- Holds a two-pole mains breaker so that its front looks out through an inverter's rear wall.
- Datum: x = 0 at the breaker's middle, y = 0 at the rail's seat and toward the rear wall, z = 0 at the case's lower edge. The floor's top is at z = 15.
- Rail: 35 × 7.5 mm hat rail, 44 mm long, upright, held by M4 screws at z = 67.5 and 92.5.
- Wall: inner face at y = 73.6. The breaker's nose has only 0.5 mm of play in its opening.
- Floor: M4 screws come up at (±15, 18).
- An earth wire crosses the side away from the wall at x = -16, z = 50 and must be tied there.
- Load: 20 N sideways on the toggle, 85 mm from the rail's seat.
- Yearly need: 1,500.

An angle is enough: an upright for the rail and a foot on the floor, laser-cut and bent from galvanised sheet, so it needs no paint.

The toggle sets the thickness. 20 N at 85 mm twists the upright by 1.7 N m. In 3 mm sheet, 50 mm wide, simple torsion gives about 0.2 mm of movement at the nose. In 2 mm sheet it would be about 0.6 mm, and the nose would rub on the wall.

The upright reaches z = 104, past the rail's end at 102. The foot runs 30 mm toward the wall, below the breaker, where the space is free. Four 5.4 mm holes take M4 press-in nuts, two for the rail and two for the floor screws, so nobody has to hold a nut inside the case.

Two slots of 5 × 3 mm, above and below z = 50, pass a cable tie round the earth wire.

The part in OpenSCAD (millimetres):

```openscad
// Breaker stand.

$fn = 96;

THICK = 3;
CLINCH_HOLE = 5.4;  // for an M4 clinch nut
FLOOR = 15;
TIE_SLOT = [5, 2];
RAIL_SCREWS = 25;
AC_BREAKER_Z = 80;
STAND_W = 50;
STAND_TOP = 104;
STAND_FOOT = 30;
STAND_TIE = [-16, 50];
STAND_FIXINGS = [[-15, 18], [15, 18]];

eps = 0.01;

function arc(c, r, from, to, steps = 24) =
    [for (i = [0 : steps]) let (a = from + (to - from) * i / steps) c + r * [cos(a), sin(a)]];

// The section of the folded sheet, with an inside radius of one thickness.
module bent(t) {
    c = [t, FLOOR + 2 * t];  // centre of the bend
    polygon(concat(
        [[-t, STAND_TOP]],
        arc(c, 2 * t, 180, 270),
        [[STAND_FOOT, FLOOR], [STAND_FOOT, FLOOR + t]],
        arc(c, t, 270, 180),
        [[0, STAND_TOP]]
    ));
}

module rounds(d, places) {
    for (p = places) translate(p) circle(d = d);
}

module windows(size, places, r = 0.4) {
    for (p = places)
        translate(p) offset(r = r) square([size[0] - 2 * r, size[1] - 2 * r], center = true);
}

// Cutter through the sheet, to both sides of the sketch.
module pierce(depth = 3) {
    linear_extrude(2 * (depth + eps), center = true) children();
}

function pair(span, x = 0, y = 0) = [[x - span / 2, y], [x + span / 2, y]];

function shifted(places, x, y) = [for (p = places) p + [x, y]];

difference() {
    rotate([90, 0, 90]) linear_extrude(STAND_W, center = true) bent(THICK);

    rotate([90, 0, 0]) pierce() {
        rounds(CLINCH_HOLE, [for (p = pair(RAIL_SCREWS)) [0, AC_BREAKER_Z + p[0]]]);
        windows([TIE_SLOT[0], THICK], shifted([[0, -THICK], [0, THICK]], STAND_TIE[0], STAND_TIE[1]));
    }

    translate([0, 0, FLOOR]) pierce() rounds(CLINCH_HOLE, STAND_FIXINGS);
}
```
